- Closes the top of a furnace's hot zone around a gas funnel, carries that funnel and centres it over the crucible.
- Datum: the furnace axis and the top edge of the heat shield, a graphite tube 440 outside and 424 inside.
- Side insulation, 441 to 545 across, ends at the same level and should be covered.
- The funnel's body is 296 across. Its brim, 330 across, must hang with its underside at 15 mm, which sets the height of the funnel's lip over the melt.
- An insulating ring, 545 outside, 332 inside and 40 thick, lies on top.
- Argon should go down through the funnel and not past it.
- The crucible, 305 across, is changed after every run from above. One person clears the way by hand.
- Room: the vessel's bore is 560.
- Heat from a melt at 1,420 °C; argon with silicon monoxide.
- Yearly need: 20, one per furnace.

A 305 mm crucible cannot pass a hole made for a 296 mm funnel, so this ring has to come off after every run. It is therefore loose, held by weight and centred by its own shape.

It is turned from an isostatic graphite ring, which withstands the heat above the melt. All its features are round.

The plate is 545 mm across and 15 mm thick. That covers the side insulation and puts the funnel's brim at its level. A spigot of 423.4 mm reaches 5 mm down into the shield with 0.3 mm of play all round. The hole is 297 mm and leaves the funnel 0.5 mm. Together they keep the funnel within 0.8 mm of the shield's axis.

The brim bears on a band 16.5 mm wide, which also closes the gap round the funnel against the argon.

Outside the plate 7.5 mm stay free all round to the vessel's wall, and left open they would let argon go down to the exhaust, past the funnel. A cord of soft graphite felt, 12 mm thick and 1,740 mm long, closes this gap. It is a piece of its own and needs its own line in the furnace's parts list. It is pressed in round the plate's edge, down to a ledge, once the ring lies in place, and pulled out before the ring is lifted. The program builds it apart from the ring, as it lies there, squeezed to 7.5 mm. The hot zone's loose parts can stand up to 2.7 mm off the vessel's axis, so the gap can be 10.2 mm on one side and 4.8 mm on the other. A 10 mm cord could hang loose on the wide side; this one fills it, and is soft enough for the narrow one.

The ledge is the plate's lowest 5 mm, which are 552 mm across. It stays 4 mm from the wall, which leaves room for the 2.7 mm and for about 1 mm that the hot graphite grows. At most 6.7 mm are open beside it, so the cord can't slip down.

At 2.8 litres and about 1.8 kg per litre the ring weighs 5 kg, so one person can lift it out.

CAD program (build123d, mm):

```python
"""Top ring, and the felt cord round its edge."""

from build123d import *

FELT_D = 545
SHIELD_D = 440
SHIELD_WALL = 8
CUT = Mode.SUBTRACT
PLANES = {"X": Plane.YZ, "Y": Plane.XZ, "Z": Plane.XY}
CENTRE = ((0, 0),)


def pad(sketch, a, b, axis="Z", mode=Mode.ADD):
    """Extrudes a sketch from a to b along the axis."""
    low, high = sorted((a, b))
    plane = PLANES[axis].offset(-high if axis == "Y" else low)
    extrude(plane * sketch, high - low, dir=plane.z_dir, mode=mode)


def outline(points):
    """A closed outline; a third number rounds that corner."""
    with BuildSketch(mode=Mode.PRIVATE) as s:
        with BuildLine():
            Polyline(*[p[:2] for p in points], close=True)
        make_face()
        for p in points:
            if len(p) > 2:
                fillet(s.vertices().sort_by_distance((p[0], p[1], 0))[0], p[2])
    return s.sketch


def rod(d, a, b, at=CENTRE, axis="Z", mode=Mode.ADD):
    with BuildSketch(mode=Mode.PRIVATE) as s:
        with Locations(*at):
            Circle(d / 2)
    pad(s.sketch, a, b, axis, mode)


def drill(d, a, b, at=CENTRE, axis="Z"):
    rod(d, a, b, at, axis, CUT)


def turned(profile, at=Location(), mode=Mode.ADD, arc=360):
    """Revolves an outline of (r, z) about the place's z."""
    revolve(at * (Plane.XZ * outline(profile)), Axis.Z.located(at), arc, mode=mode)


def stepped(z, *steps, at=Location(), mode=Mode.ADD):
    """A stepped round from z; each step is (diameter, the z where it ends)."""
    profile = [(0, z)]
    for d, end in steps:
        profile += [(d / 2, z), (d / 2, end)]
        z = end
    turned(profile + [(0, z)], at, mode)


SHIELD_BORE = SHIELD_D - 2 * SHIELD_WALL
FUNNEL_D = 296
BORE, CORD_D = 560, 12  # the vessel's bore, and the felt cord before it is squeezed
LEDGE_D, LEDGE_T = 552, 5  # carries the cord

with BuildPart() as p:
    stepped(-5, (SHIELD_BORE - 0.6, 0), (LEDGE_D, LEDGE_T), (FELT_D, 15))
    drill(FUNNEL_D + 1, -5, 15)
# The cord of soft graphite felt is a piece of its own: it lies on the ledge and fills the gap to the vessel
with BuildPart() as cord:
    inner, outer, top = FELT_D / 2, BORE / 2, LEDGE_T + CORD_D
    turned([(inner, LEDGE_T), (outer, LEDGE_T), (outer, top), (inner, top)])

result = p.part
```
